To empty a chiller from the front, the user unscrews a plug from this port in the front panel. Behind it hangs a hose of 12 mm bore from the vented tank, so the port sees only 0.2 m of deionized water. No copper or brass, please.

The panel is 1.2 mm thick with a 16.5 mm hole. An M16 × 1.5 nut, 8 mm high and 24 mm across flats, clamps the port from behind and is put on before the hose. The plug has an R 1/8 thread, 6 mm long, and a 12 mm hexagon; the port must not turn with it.

Space on the panel is tight. Seen from the front and measured from the hole's centre, a rack ear begins 12 mm to the right, and a hatch 13 mm to the left and 14 mm above. The ear stands 2.7 mm proud of the panel, and the hatch 1.2 mm. One of the ear's screws sits 21 mm to the right, level with the hole; its head is 8 mm across and stands 5.8 mm proud of the panel. Behind the panel, the side panel's lip begins 13.3 mm to the right. A door closes 60 mm in front. One port per chiller makes 1,500 a year.

The port is one turned piece: head, threaded shank and hose barb. That leaves the hose on its barb as the only joint behind the panel. Stainless 316 suits deionized water, and hexagon bar brings the spanner flats with it.

The flats are 19.05 mm apart. That covers the 16.5 mm hole by 1.3 mm a side and stays 2.5 mm clear of the rack ear. With its corners up and down the head reaches 11 mm, below the hatch at 14. A ring spanner on the head holds the port while the plug is turned. An open one's jaws on the side flats would reach about 20 mm, and strike the head of the ear's screw at 17. The ring is about 29 mm across and clears it. It lies over the ear, and so grips the outer 3.3 mm of the 6 mm head. It also stands round the plug's hexagon, so the plug is turned with a 12 mm socket, which is about 17 mm across and fits inside the ring.

The barb's bead is 13 mm across, so the M16 nut slides over it from behind. The shank is 13 mm long, enough for panel and nut. A relief under the head gives the threading tool room to run out, and still leaves a 2 mm wall round the plug's thread. The panel lies round this relief, which is 13.7 mm across, so the port can slip 1.4 mm off centre and bare the hole's edge. It has to be centred before the nut is tightened. The nut must end with a flat toward the side panel's lip at 13.3 mm: a flat reaches 12 mm, but a corner 13.9.

The bore is 8.6 mm right through. This is the tapping drill for Rp 1/8, so one drill makes both waterway and thread core. The thread is 8 mm deep for the plug's 6.

The part in build123d (millimetres):

```python
"""Drain port. The origin is the hole's centre on the panel's front face; z points out to the front and x up."""

from build123d import *

X, Y, Z = Vector(1, 0, 0), Vector(0, 1, 0), Vector(0, 0, 1)
CUT = Mode.SUBTRACT
ON_FLOOR = (Align.CENTER, Align.CENTER, Align.MIN)
R_EIGHTH = 9.728
EIGHTH_DRILL = 8.6
BARB_D = 12.2
BARB_BEAD = 13
BARB = 24


def at(point, way=Z, across=None):
    """A place whose z axis points along way."""
    return Plane(Vector(point), x_dir=across, z_dir=way).location


def rod(a, b, d, mode=Mode.ADD):
    a, b = Vector(a), Vector(b)
    with Locations(at(a, b - a)):
        Cylinder(d / 2, (b - a).length, align=ON_FLOOR, mode=mode)


def disc(d, z0, z1, mode=Mode.ADD):
    rod(Z * z0, Z * z1, d, mode)


def hexagon(flats, z0, z1):
    """A hexagon with flats toward +y and -y."""
    with BuildSketch(Plane.XY.offset(z0)) as section:
        RegularPolygon(flats / 2, 6, major_radius=False)
    extrude(section.sketch, z1 - z0)


def turned(profile, mode=Mode.ADD, foot=(0, 0, 0)):
    """Revolves diameters and heights about an upright axis."""
    with BuildSketch(Plane(foot, x_dir=X, z_dir=-Y)) as section:
        Polygon((0, profile[0][1]), *[(d / 2, z) for d, z in profile if d], (0, profile[-1][1]), align=None)
    revolve(section.sketch, Axis(foot, Z), mode=mode)


def barb(root, tip):
    """A hose barb's profile, from its tip up to its root."""
    return [(BARB_D - 1, tip), (BARB_BEAD, tip + 3), (BARB_BEAD, tip + 5), (BARB_D, tip + 5), (BARB_D, root)]


DRAIN_AF, DRAIN_HEAD, DRAIN_SHANK, DRAIN_TAP = 19.05, 6, 13, 8
DRAIN_OUTSIDE = barb(-DRAIN_SHANK, -DRAIN_SHANK - BARB - 2) + [(BARB_BEAD, -DRAIN_SHANK), (16, 1.5 - DRAIN_SHANK), (16, -2.5), (13.7, -2.5), (13.7, 0), (24, 0), (24, DRAIN_HEAD)]

with BuildPart() as part:
    hexagon(DRAIN_AF, DRAIN_OUTSIDE[0][1], DRAIN_HEAD)
    turned(DRAIN_OUTSIDE, Mode.INTERSECT)
    disc(EIGHTH_DRILL, -50, DRAIN_HEAD, CUT)
    disc(R_EIGHTH, DRAIN_HEAD - DRAIN_TAP, DRAIN_HEAD, CUT)

result = part.part
```
